- Job: carries the front left rotor of a folding drone.
- Datum: hinge axis, x outward along the open arm; z = 0 on the hinge's shim.
- Hinge: 5 mm post; upper jaw at z = 8.95. A wave spring, 9.8 across and 2.25 high when fitted, presses down from that jaw with 28 N.
- Swing 120°, from open to lying straight aft. Fixed stops meet the root's forward flank when the arm is open, and its aft wall at x = 12.5 when it is folded. A fixed leaf spring's nose, straight inboard of the axis, radius 2, 3.8 high from z = 4.7, reaches to 5.85 from the axis and must hold the arm at both ends.
- Motor: axis at x = 86.2, 7.3 forward; seat at z = 4.5; bell 18 across; three M2 threads on an 11 mm circle.
- Three 1 mm and two 0.6 mm leads pass the hinge.
- A 1.2 mm cover, held by four 1.7 mm thread-forming screws, closes the underside. It carries a landing leg just beyond the motor's axis, with its tip at x = 96.7, z = -46.3. In the forward wall sits a lens, 20.5 x 3.8, at x = 44.5, with an 18 x 7 lamp board above.
- Loads, one at a time: 10 N at the leg's tip, upward or inward along the arm; 10 N at the motor, forward.
- 60,000 a year.

Wires, lamp and screws all go in from below, so the arm is an open channel in ABS, moulded with 1.2 mm walls. The beam is 10.5 wide. The root is cranked, so that the beam runs parallel to the hinge's x axis and ends under the motor.

The worst load is 10 N upward at the leg's tip. In the shallow root just outside the hinge it gives about 10 x 90 = 900 N mm, or some 30 MPa in the channel alone, before the cover helps; ABS yields at about 40. Farther out the beam is deeper, until its top sweeps down just before the motor and leaves 7 mm. There the inward load is the worst, with about 10 x 50 = 500 N mm, or some 20 MPa.

The knuckle is 14 across. A 2 mm pocket in its top takes the wave spring. Two notches, 0.8 deep, catch the leaf spring; they lie 124° apart for a 120° swing, so the leaf presses the arm on both stops. A low slot round the knuckle lets the leads out at every angle.

The motor stands on a 1.6 mm floor in an 18.9 cup, whose rim shields the lower edge of the bell.

CAD program (build123d, mm):

```python
"""Front left arm. z = 0 is the pod's underside, 5.3 below the brief's datum on the shim.
It is drawn as the right arm, with forward toward +y, and mirrored at the end."""

import functools
import math
from build123d import *

WALL = 1.2
DRAFT = 1.0
LEAST_DRAFT = 0.6
SIDES = (1, -1)
SCREW_17 = dict(d=1.7, pilot=1.3, clear=1.9, well=3.7, boss=3.6)
SCREW_14 = dict(d=1.4, pilot=1.1, clear=1.6, well=3.1, boss=3.1)
WELL_DEPTH = 1.5
WELL_TOP = WELL_DEPTH + 1.3
SWEEP, FOLD = 30, 120
ARM_L, ARM_CRANK, ARM_W = 86.2, 7.3, 10.5
ARM_IN, ARM_OUT = ARM_CRANK - ARM_W / 2, ARM_CRANK + ARM_W / 2
KINK_X = 5.5
STEP_IN, STEP_OUT, STEP_RUN = 21.5, 14, 3.5  # the slanting step from root to beam
KNUCKLE_R, KNUCKLE_H, KNUCKLE_WALL = 7, 8.7, 1.6
ARMS = {"front": dict(z=41, root=5.3, under=3, top_in=16.8, top_out=15.2, seat=9.8), "rear": dict(z=19, root=3.3, under=0, top_in=15.4, top_out=14.2, seat=8.2)}  # seat: of the motor
POD_D, POD_H, COLLAR_D, COLLAR_H = 24, 11.4, 21, 13.8
SCOOP_FROM, SCOOP_TO, SCOOP_R = 18.4, 15, 4  # before the motor's axis, the beam's top sweeps down to the pod
LEG_TOP = [(7.5, -5.3, 1), (15.2, -5.6, 1.5), (16.4, 0, 12), (15.2, 5.6, 1.5), (7.5, 5.3, 1)]  # from the motor's axis
LEG_HOOD_H = 7.4
LENS_X, LENS_L, LENS_H = 44.5, 20.5, 3.8
EYE_D = 5.2
SLEEVE_D = 7.6
WAVE = dict(outer=9.8, inner=8, fitted=2.25, pocket=2)
WIRE_SLOT, WIRE_SLOT_H = (90, 246), 3.3  # degrees round the knuckle: the leads cross it at 100 to 120 when it is open, and at 220 to 240 when it is folded
NOTCH_D, NOTCH_R, NOTCH_LEAD = 4.1, 8.2, 2  # the notches lie so many degrees beyond the stops, so that the spring presses the arm on them
ROOT_SCREW_X, BEAM_SCREW_X, POD_SCREW = 11, 60, (3.6, 6.7)
MOTOR_SCREWS = [(5.5 * math.cos(math.radians(a)), 5.5 * math.sin(math.radians(a))) for a in (0, 120, 240)]  # 1504 base: three M2 on an 11 mm circle
POD_FLOOR = 1.6
CUP_D = 18.9
LAMP_Z = 8.8


def oblong(x0, x1, y0, y1, r=0):
    return [(x0, y0, r), (x1, y0, r), (x1, y1, r), (x0, y1, r)]


def lean(height, angle=DRAFT):
    """What a drafted wall gives over its height."""
    return abs(height) * math.tan(math.radians(angle))


def outline(corners, z=0, inset=0):
    """The closed line through corners (x, y, radius), anticlockwise, at height z and drawn in by inset."""
    points, arcs = [Vector(x, y, z) for x, y, _ in corners], []
    for k, (*_, r) in enumerate(corners):
        a, b = (points[k] - points[k - 1]).normalized(), (points[(k + 1) % len(points)] - points[k]).normalized()
        turn = math.atan2(a.cross(b).Z, a.dot(b))
        tip = points[k] + Vector(0, 0, 1).cross(a + b) * (inset / (1 + a.dot(b)))
        r = r and max(r - math.copysign(1, turn) * inset, 0.3)
        run = r * math.tan(abs(turn) / 2)
        arcs.append((tip - a * run, tip + (b - a).normalized() * (r / math.cos(turn / 2) - r), tip + b * run) if r else (tip,))
    edges = []
    for k, (before, arc) in enumerate(zip(arcs[-1:] + arcs, arcs)):
        assert (arc[0] - before[-1]).dot(points[k] - points[k - 1]) > 0, f"no room for the radius at {corners[k]}"
        edges += [Edge.make_line(before[-1], arc[0]), *([Edge.make_three_point_arc(*arc)] if len(arc) > 1 else [])]
    return Wire(edges)


def stack(corners, *levels, on=Plane.XY):
    """A solid of that outline through levels (height, inset): drafted walls, steps and bevels."""
    return Solid.make_loft([on * outline(corners, z, inset) for z, inset in levels], ruled=True)


def block(corners, z0, z1, draft=0.0, on=Plane.XY):
    """A prism that has that outline at z0 and narrows toward z1."""
    return stack(corners, (z0, 0), (z1, lean(z1 - z0, draft)), on=on) if draft else Solid.extrude(Face(on * outline(corners, z0)), on.z_dir * (z1 - z0))


def turned(x, y, *steps, on=Plane.XY):
    """A round solid about an upright axis through steps (diameter, height)."""
    profile = Wire.make_polygon([(0, 0, steps[0][1]), *((d / 2, 0, z) for d, z in steps), (0, 0, steps[-1][1])])
    return on * Pos(x, y) * Solid.revolve(Face(profile), 360, Axis.Z)


def peg(x, y, d, root, tip, draft=LEAST_DRAFT, on=Plane.XY):
    """A boss or core pin, d across at its tip and drafted toward its root."""
    return turned(x, y, (d + 2 * lean(tip - root, draft), root), (d, tip), on=on)


def pilot(x, y, mouth, end, screw, on=Plane.XY):
    """A drafted hole for a thread-forming screw, with its lead-in."""
    taper = lean(end - mouth, LEAST_DRAFT)
    return turned(x, y, (screw["d"], mouth), (screw["pilot"] + taper, mouth + math.copysign(0.3, end - mouth)), (screw["pilot"] - taper, end), on=on)


def screw_boss(x, y, root, tip, screw, depth, d=None):
    add(peg(x, y, d or screw["boss"], root, tip))
    add(pilot(x, y, tip, tip + math.copysign(depth, root - tip), screw), mode=Mode.SUBTRACT)


FRONT_VIEW = Plane(origin=(0, 0, 0), x_dir=(1, 0, 0), z_dir=(0, -1, 0))  # outlines in x and z; heights run toward -y


def arm_plan():
    """The beam and its cranked root, which runs out tangent to the knuckle."""
    touch = math.atan2(ARM_OUT, KINK_X) + math.acos(KNUCKLE_R / math.hypot(KINK_X, ARM_OUT))
    flank = (KNUCKLE_R - 0.05) * math.cos(touch), (KNUCKLE_R - 0.05) * math.sin(touch)
    return [(-3, ARM_IN, 0), (ARM_L, ARM_IN, 0), (ARM_L, ARM_OUT, 0), (KINK_X, ARM_OUT, 1.5), (*flank, 0)]


def across_arm(profile):
    """A solid through the arm's width whose side profile(x of the step, share of the way from inner to outer face) slants with the step."""
    shares = [(y - ARM_IN) / ARM_W for y in (-20, 33)]
    return Solid.make_loft([Wire.make_polygon([(x, ARM_IN + s * ARM_W, z) for x, z in profile(STEP_IN + (STEP_OUT - STEP_IN) * s, s)]) for s in shares], ruled=True)


def scoop(wall):
    """What the hollow sweep takes from the beam's top before the pod."""
    floor = POD_H - 0.2
    corners = [(ARM_L - SCOOP_TO, floor, SCOOP_R), (ARM_L + 20, floor, 0), (ARM_L + 20, floor + 10, 0), (ARM_L + SCOOP_TO - 2 * SCOOP_FROM, floor + 10, 0)]
    return Solid.extrude(Face(FRONT_VIEW * outline(corners, -20, -wall)), (0, -40, 0))


def under_arm(end, rise=0):
    """All that lies under the arm's stepped underside, or under a face so much higher."""
    a, shift = ARMS[end], 0.3 * rise
    to_pod = [(ARM_L - 13.5 + shift, a["under"] + rise), (ARM_L - 11 + shift, rise)] if a["under"] else []
    return across_arm(lambda step, s: [(-30, -60), (130, -60), (130, rise), *reversed(to_pod), (step + STEP_RUN + shift, a["under"] + rise), (step + shift, a["root"] + rise), (-30, a["root"] + rise)])


@functools.cache
def arm_body(end, wall=0):
    """An arm's outside, or with wall its inside."""
    a, shift = ARMS[end], 0.45 * wall
    root_top = a["root"] + KNUCKLE_H

    def profile(step, s):
        top = a["top_in"] + (a["top_out"] - a["top_in"]) * s - wall
        return [(-12, -2), (ARM_L + 1, -2), (ARM_L + 1, top), (step + STEP_RUN + shift, top), (step + shift, root_top - wall), (-12, root_top - wall)]

    knuckle, pod_roof = 2 * (KNUCKLE_R - KNUCKLE_WALL * wall / WALL), a["seat"] - POD_FLOOR * wall / WALL
    with BuildPart() as arm:
        add(stack(arm_plan(), (-1, wall - lean(a["root"] + 1, LEAST_DRAFT)), (20, wall + lean(20 - a["root"], LEAST_DRAFT))))
        add(peg(0, 0, knuckle - 2 * lean(20 - a["root"], LEAST_DRAFT), -1, 20))
        add(across_arm(profile), mode=Mode.INTERSECT)
        add(scoop(wall), mode=Mode.SUBTRACT)
        if wall:
            add(peg(ARM_L, ARM_CRANK, POD_D - 2 * wall - 0.1, -1, pod_roof, DRAFT))
            add(block(oblong(ARM_L - COLLAR_D / 2 - 0.2, ARM_L + 2, -6, 20), pod_roof, 20), mode=Mode.SUBTRACT)
        else:
            for y, top, way in ((ARM_IN, a["top_in"], 1), (ARM_OUT, a["top_out"], -1)):  # broken edges along the beam
                add(Solid.extrude(Face(Wire.make_polygon([(STEP_OUT, y - 0.1 * way, top - 0.8), (STEP_OUT, y + 1.7 * way, top + 0.8), (STEP_OUT, y - 0.1 * way, top + 0.8)])), (ARM_L - SCOOP_TO - STEP_OUT, 0, 0)), mode=Mode.SUBTRACT)
            add(turned(ARM_L, ARM_CRANK, (POD_D + 0.2, -1), (POD_D - 0.2, POD_H - 0.4), (POD_D - 1, POD_H), (COLLAR_D + 0.2, POD_H), (COLLAR_D, COLLAR_H - 0.3), (COLLAR_D - 0.6, COLLAR_H)))
        if end == "front":  # the hood over the leg
            with BuildPart(mode=Mode.PRIVATE) as hood:
                add(stack(LEG_TOP, (-1, wall), (LEG_HOOD_H, wall + lean(LEG_HOOD_H, 2))))
                add(block([(11.5, LEG_HOOD_H - wall * 1.4, 0), (19, 0.3 - wall * 1.4, 0), (19, 9, 0), (5, 9, 0), (5, LEG_HOOD_H - wall * 1.4, 0)], -8, 8, on=FRONT_VIEW), mode=Mode.SUBTRACT)
            add(hood.part.moved(Location((ARM_L, ARM_CRANK, 0))))
    return arm.part


def arm_screws(end):
    """x, y, the underside's height and the height of the wall above, for each cover screw."""
    a = ARMS[end]
    return [(ROOT_SCREW_X, ARM_CRANK, a["root"], a["root"] + KNUCKLE_H), (BEAM_SCREW_X, ARM_CRANK, a["under"], (a["top_in"] + a["top_out"]) / 2),
            *((ARM_L + POD_SCREW[0], ARM_CRANK + side * POD_SCREW[1], 0, a["seat"]) for side in SIDES)]


def wire_slot(end):
    rim = [(KNUCKLE_R + 2) * Vector(1, 0).rotate(Axis.Z, WIRE_SLOT[0] + (WIRE_SLOT[1] - WIRE_SLOT[0]) * k / 3) for k in range(4)]
    return block([(0, 0, 0), *((p.X, p.Y, 0) for p in rim)], ARMS[end]["root"], ARMS[end]["root"] + WALL + WIRE_SLOT_H, LEAST_DRAFT)


def lens_notch(z0, z1):
    return block(oblong(LENS_X - LENS_L / 2 - 0.1, LENS_X + LENS_L / 2 + 0.1, ARM_CRANK - 0.1, ARM_OUT + 2), z0, z1)


def knuckle_recesses(end):
    """The wave spring's pocket, and the detent's notches for open and folded."""
    top, low = ARMS[end]["root"] + KNUCKLE_H, ARMS[end]["root"] + WALL + WIRE_SLOT_H
    centres = [Vector(NOTCH_R, 0).rotate(Axis.Z, angle) for angle in (180 - SWEEP - NOTCH_LEAD, 180 - SWEEP + FOLD + NOTCH_LEAD)]
    pocket = turned(0, 0, (WAVE["outer"] + 0.3, top - WAVE["pocket"]), (WAVE["outer"] + 0.4, top - 0.3), (WAVE["outer"] + 0.9, top), (WAVE["outer"] + 0.9, top + 1))
    return [pocket, *(peg(at.X, at.Y, NOTCH_D, top + 1, low) for at in centres)]


def motor_cup(end):
    """What the pod's top gives way to: the motor's cup, the leads' slot, and the notch in the collar."""
    return [peg(ARM_L, ARM_CRANK, CUP_D, COLLAR_H + 1, ARMS[end]["seat"], DRAFT),
            block(oblong(ARM_L - 11.3, ARM_L - 6.6, ARM_CRANK - 2.4, ARM_CRANK + 2.4, 0.6), ARMS[end]["seat"] - POD_FLOOR, COLLAR_H + 1, -DRAFT),
            block(oblong(ARM_L - 12, ARM_L - 6, ARM_CRANK - 4, ARM_CRANK + 4), POD_H, COLLAR_H + 1)]


@functools.cache
def arm(end):
    a = ARMS[end]
    with BuildPart() as arm:
        add(arm_body(end))
        add(arm_body(end, WALL), mode=Mode.SUBTRACT)
        add([under_arm(end, WALL), wire_slot(end)], mode=Mode.SUBTRACT)
        # The hinge's eye, under the floor of the wave spring's pocket
        top, spring_seat = a["root"] + KNUCKLE_H, a["root"] + KNUCKLE_H - WAVE["pocket"]
        add([peg(0, 0, SLEEVE_D, spring_seat, a["root"] + WALL), peg(0, 0, WAVE["outer"] + 2.4, top - 0.5, spring_seat - 1.8)])
        add([turned(0, 0, (EYE_D + 0.12, a["root"]), (EYE_D - 0.02, spring_seat - 0.3), (EYE_D + 0.6, spring_seat)), *knuckle_recesses(end)], mode=Mode.SUBTRACT)
        for x, y, under, top in arm_screws(end):
            screw_boss(x, y, top - 0.8, under + WELL_TOP, SCREW_17, 4.6)
        add(motor_cup(end), mode=Mode.SUBTRACT)
        with Locations((ARM_L, ARM_CRANK, a["seat"] - POD_FLOOR / 2)):
            Cylinder(2.2, POD_FLOOR, mode=Mode.SUBTRACT)  # room for the shaft's clip
            with Locations(MOTOR_SCREWS):
                Cylinder(1.1, POD_FLOOR, mode=Mode.SUBTRACT)
        with Locations((ARM_L - SCOOP_TO - 0.2, ARM_CRANK, POD_H + 1)), GridLocations(0, 2.6, 1, 2):
            Box(1.8, 1.2, 6, mode=Mode.SUBTRACT)  # air slots
        if end == "front":
            add(lens_notch(0, a["under"] + LENS_H + 0.15), mode=Mode.SUBTRACT)
            screw_boss(LENS_X, ARM_CRANK, (a["top_in"] + a["top_out"]) / 2 - 0.8, LAMP_Z, SCREW_14, 4.2)
    return arm.part


part = arm("front")

with BuildPart() as other_hand:
    add(part)
    mirror(about=Plane.XZ, mode=Mode.REPLACE)

result = other_hand.part
```
